The exoskeleton's upper arm has a main bar and, beside it, a lighter brace that makes the two into a frame. The brace is yours.

It is straight. All its joints are M6 bolts on one line, measured from the top bolt:

- 0 and 30.2 mm: the shoulder muscles' bracket, whose near face stands 15 mm outboard of the brace's back plane, with a steel spacer round each bolt between brace and bracket; the same bolts hold a 3 mm gusset on the back plane
- 114.9 mm: the lower end of that gusset, also on the back plane
- 162.2 and 192.4 mm: the elbow's anchor plate, on the same plane, with the two cuffs behind it

If the arm is blocked while the muscles pull, the brace takes up to 2.7 kN along its length, in tension or compression. It works indoors, near the wearer's sleeve. Two per suit, so 20 a year.

A channel 15 mm high fits the gap as it stands: its web lies on the back plane, and its flange tips carry the shoulder bracket. The spacers round that bracket's two bolts are 13.5 mm long and stand on the web, so that the nuts don't bow it. I make it 25 mm wide in 1.5 mm S355, 226 mm long, laser-cut, deburred for the sleeve's sake, bent and painted black.

Where a 10 mm perforation crosses the web, about 60 mm² of steel is left, so 2.7 kN gives 45 N/mm². Bending matters more. If the bracket brings in the whole load, it pulls at the flange tips, 9.6 mm off the section's centroid at a bolt hole. That adds 2,700 N × 9.6 mm / 154 mm³ = 168 N/mm² to the 41 N/mm² of the straight pull there, so the tips see about 210 N/mm², and S355 yields at 355. The bolt holes hold too. Shared by the two bolts at an end, the load presses on each hole with 1,350 N / (6 × 1.5 mm) = 150 N/mm², which 1.5 mm sheet bears. The flanges keep so short a strut from buckling.

The bolt holes are 6.6 mm. In the free lengths there are also one slot and two round holes, none closer than 17 mm to a bolt.

CAD program (OpenSCAD, mm):

```openscad
/* Upper arm brace. y runs down from its upper end, which is 18.1 mm above the top bolt; the back plane is z = 0, and the flanges point outboard, to +z. */

$fn = 96;
eps = 0.01;

CHANNEL = [25, 15, 1.5];  // mounting channel: web, flange, thickness
GAUGE = CHANNEL[2];
PERF_PITCH = 25;
PERF_HOLE = 10;
PERF_SLOT = [15, 7];
CLEAR = 6.6;  // M6
ELBOW = [-21, -45, -443];
CUFF_Z = [66, 96];
BRACE_TOP = [8, -168];
BRACE_LEAN = -7;
BRACE_LENGTH = 226;
BRACKET_BOLT_Z = [-186, -216];
STAY_TIP_Z = -300;

CUFF_LEVELS = [for (z = CUFF_Z) ELBOW[2] + z];

function on_brace(z) = [BRACE_TOP[0] + (BRACE_TOP[1] - z) * tan(BRACE_LEAN), z];

// Bolt places along the brace, from its upper end
holes = [for (z = concat(CUFF_LEVELS, BRACKET_BOLT_Z, [STAY_TIP_Z])) norm(on_brace(z) - BRACE_TOP)];

module rounded_rectangle(size, r) {
    offset(r = r) square([size[0] - 2 * r, size[1] - 2 * r], center = true);
}

// Channel along y, its web on z = 0 and its flanges up.
module channel(length, size = CHANNEL) {
    web = size[0];
    height = size[1];
    t = size[2];
    translate([0, length, 0]) rotate([90, 0, 0]) linear_extrude(length)
        difference() {
            translate([0, height]) rounded_rectangle([web, 2 * height], 2 * t);
            translate([0, height]) rounded_rectangle([web - 2 * t, 2 * (height - t)], t);
            translate([-web / 2 - 1, height]) square([web + 2, height + 1]);
        }
}

// Round holes and slots in turn along y, left out beside bolts.
module perforate(length, bolts = [], t = GAUGE) {
    count = floor(length / PERF_PITCH);
    for (k = [0 : count - 1]) {
        y = length / 2 + (k - (count - 1) / 2) * PERF_PITCH;
        if (min([for (b = bolts) abs(b - y)]) > 17)
            translate([0, y, -eps]) linear_extrude(t + 2 * eps)
                if (k % 2 == 0)
                    circle(d = PERF_HOLE);
                else
                    hull() for (side = [-1, 1])
                        translate([0, side * (PERF_SLOT[0] - PERF_SLOT[1]) / 2]) circle(d = PERF_SLOT[1]);
    }
}

difference() {
    channel(BRACE_LENGTH);
    perforate(BRACE_LENGTH, holes);
    for (y = holes)
        translate([0, y, 0]) cylinder(d = CLEAR, h = 10, center = true);
}
```
